Two gripper arms are each pushed and pulled by an air cylinder, but guided by their own rails. This coupling joins rod and arm without forcing the rod sideways.

- Rod: 12 mm diameter, with an M8 thread 14 mm deep in its flat end.
- Arm: a fork 8 mm thick with a slot 9 mm wide, open at one side. On one of the arms the fork ends 2 mm past the rod's axis. With the rod drawn in, its near face is 8.2 mm from the rod's end.
- Behind the fork there is a space 7 mm long and 20 mm wide.
- The coupling passes through an 18 mm bore around the rod.
- The rod may sit up to 1 mm off the slot's middle; axial play at most 0.5 mm.
- Force: 691 N pushing, 629 N pulling.
- It must be tightened with a spanner.
- 40 a year.

The fork has to be held from both faces yet stay free sideways, which a turned spool does. Its neck is 7 mm in diameter, 1 mm clear each side in the 9 mm slot, and 8.4 mm long over the 8 mm fork, so axial play is 0.4 mm.

The body and head are 14 mm in diameter, which passes the 18 mm bore and still overlaps the slot's edges by 2.5 mm each side. When pulling, the head bears on at least 28 mm², or about 22 MPa. It is 5 mm long and fits the space behind the fork.

The body, 8 mm long, sets the distance to the fork and has two flats 12 mm apart for the spanner. An M8 stud 12 mm long screws in until the shoulder seats. Its 6 mm relief groove is the weakest section: the pull alone gives 629 N / 28 mm² = 22 MPa. With the rod 1 mm off the slot's middle, the head bears unevenly about the axis, and the pull acts about 2.5 mm off it. Bending then adds 629 N × 2.5 mm / 21 mm³ = 75 MPa. The sum, about 97 MPa, is under a third of the 340 MPa at which C45 yields.

Steel C45 bar, turned and parted off, with the two flats milled, then zinc plated, needs no special tools.

CAD program (FreeCAD, mm):

```python
"""Arm spool. Screws into an arm cylinder's rod, up to its shoulder."""

import FreeCAD as App
import Part
from FreeCAD import Vector

SPOOL_D = 14
SPOOL_NECK_D = 7
SPOOL_NECK = 8.4
SPOOL_HEAD = 5
SPOOL_FLATS = 12
ARM_SPOOL_BODY, ARM_SPOOL_FLAT_L, ARM_SPOOL_STUD, RELIEF_D, RELIEF_L = 8, 6, 12, 6, 2.5


def slab(x0, x1, y0, y1, z0, z1):
    corner = Vector(min(x0, x1), min(y0, y1), min(z0, z1))
    return Part.makeBox(abs(x1 - x0), abs(y1 - y0), abs(z1 - z0), corner)


def turned(*profile):
    """Revolves (diameter, z) points about the z axis."""
    points = [Vector(d / 2, 0, z) for d, z in profile]
    section = Part.Face(Part.makePolygon(points + points[:1]))
    return section.revolve(Vector(0, 0, 0), Vector(0, 0, 1), 360)


def spool(body, flat_l, *start):
    """Floats in a T-slot, so that the piston rod takes no side load. The rod's end is z = 0; the profile begins below it, at the stud's tip."""
    neck_end = body + SPOOL_NECK
    end = neck_end + SPOOL_HEAD
    shape = turned(*start, (SPOOL_D - 1, 0), (SPOOL_D, 0.5), (SPOOL_D, body), (SPOOL_NECK_D, body), (SPOOL_NECK_D, neck_end),
                   (SPOOL_D, neck_end), (SPOOL_D, end - 0.5), (SPOOL_D - 1, end), (0, end))
    for side in (-1, 1):  # spanner flats
        shape = shape.cut(slab(side * SPOOL_FLATS / 2, side * SPOOL_D, -SPOOL_D, SPOOL_D, 0, flat_l))
    return shape


result = spool(ARM_SPOOL_BODY, ARM_SPOOL_FLAT_L, (0, -ARM_SPOOL_STUD), (RELIEF_D, -ARM_SPOOL_STUD), (8, (8 - RELIEF_D) / 2 - ARM_SPOOL_STUD),
               (8, -RELIEF_L), (RELIEF_D, -RELIEF_L), (RELIEF_D, 0))
Part.show(result)
```
